- Closes the rod end of a grapple's cylinder, and guides and seals the rod.
- Datum: the barrel's mouth. Inward, the barrel has 19 mm of M84 x 2 thread, a short relief, then its 80 mm bore. It is 95 mm outside.
- An 8 mm oil port is centred 39 mm inside. The piston comes to 45 mm inside at full stroke, and needs about 5 mm more for worn blades.
- The rod is 44.92 mm, chromed.
- The rod's eye comes within 21 mm of the mouth. Lugs 98 mm apart pass on both sides.
- 300 bar on the rod side pushes it out with 103 kN.
- Grit and mud outside. Seals are changed in a dealer's workshop.
- 150 a year.

Ductile iron can guide the chromed rod directly, so the gland needs no separate bearing. It is turned from bar, and its 45 mm bore leaves the rod 0.08 mm of play.

It reaches 39 mm into the barrel, which keeps 6 mm free at full stroke. Its end would cover half the oil port, so the last 4 mm are reduced to 72 mm and oil can flow round.

About 15 mm of thread engages. Taking half of it as metal, 103 kN gives some 52 MPa in shear. A 95 mm collar stops against the mouth and stays within the barrel's outline, clear of the lugs. It stands out only 8 mm.

Outside is a groove for an O-ring and its back-up ring, inside one for the rod seal. The wiper sits in an open housing at the outer end. Four 6 mm holes take a pin spanner.

The model, in CadQuery:

```python
"""Gland. Z points out of the barrel from the gland's inner end; the barrel's mouth is at z = 39."""

from math import cos, radians, sin, tan
import cadquery as cq


def polar(r, angle, centre=(0, 0)):
    return centre[0] + r * cos(radians(angle)), centre[1] + r * sin(radians(angle))


EDGE = 0.8  # lead-in chamfer of seats, spigots and bores
BORE, BARREL_D, ROD_D = 80, 95, 45
BARREL_FROM = 35
GLAND_FROM = 283
BARREL_L = 287
GLAND_M = 84
GLAND = [(72, 4), (BORE - 0.08, 19), (GLAND_M, BARREL_FROM + BARREL_L - GLAND_FROM), (BARREL_D, 47)]
GLAND_RING, GLAND_RELIEF, ROD_SEAL, WIPER = (75, 8, 13.5), (81, 35, GLAND[2][1]), (55, 25, 33), (53, 40, 45)
GLAND_INSIDE = [(ROD_D, WIPER[1] + 2), (50.5, GLAND[-1][1])]  # ISO 6195 open housing: the wiper's lip stands out of it
SPANNER_HOLES, SPANNER_HOLE = [polar(37, 90 * k) for k in range(4)], (6, 6)


def flank(steps, inside=False, edge=EDGE):
    """The (radius, z) line of a stepped shaft or bore, with its outer corners chamfered."""
    side, line, start = -1 if inside else 1, [], 0
    for k, (d, end) in enumerate(steps):
        drops = [side * (d - steps[n][0]) / 2 if 0 <= n < len(steps) else 2 * edge for n in (k - 1, k + 1)]
        first, last = (min(edge, max(drop / 2, 0)) for drop in drops)
        line += [(d / 2 - side * first, start), (d / 2, start + first), (d / 2, end - last), (d / 2 - side * last, end)]
        start = end
    return list(dict.fromkeys(line))


def turned(points):
    """The closed (radius, z) outline revolved about Z."""
    return cq.Workplane("XZ").polyline(points).close().revolve(360, (0, 0, 0), (0, 1, 0))


def band(d0, d1, z0, z1):
    return turned([(d0 / 2, z0), (d1 / 2, z0), (d1 / 2, z1), (d0 / 2, z1)])


def drilling(d, depth):
    """A hole down from the origin, ending in a twist drill's point."""
    return turned([(0, 0), (d / 2, 0), (d / 2, -depth), (0, -depth - d / 2 / tan(radians(59)))])


length = GLAND[-1][1]
gland = turned(flank(GLAND) + flank(GLAND_INSIDE, inside=True)[::-1])
for d, groove in ((GLAND_M, GLAND_RING), (GLAND_M, GLAND_RELIEF), (ROD_D, ROD_SEAL), (ROD_D, WIPER)):
    gland = gland.cut(band(d, *groove))
for x, y in SPANNER_HOLES:
    gland = gland.cut(drilling(*SPANNER_HOLE).translate((x, y, length)))

result = gland
```
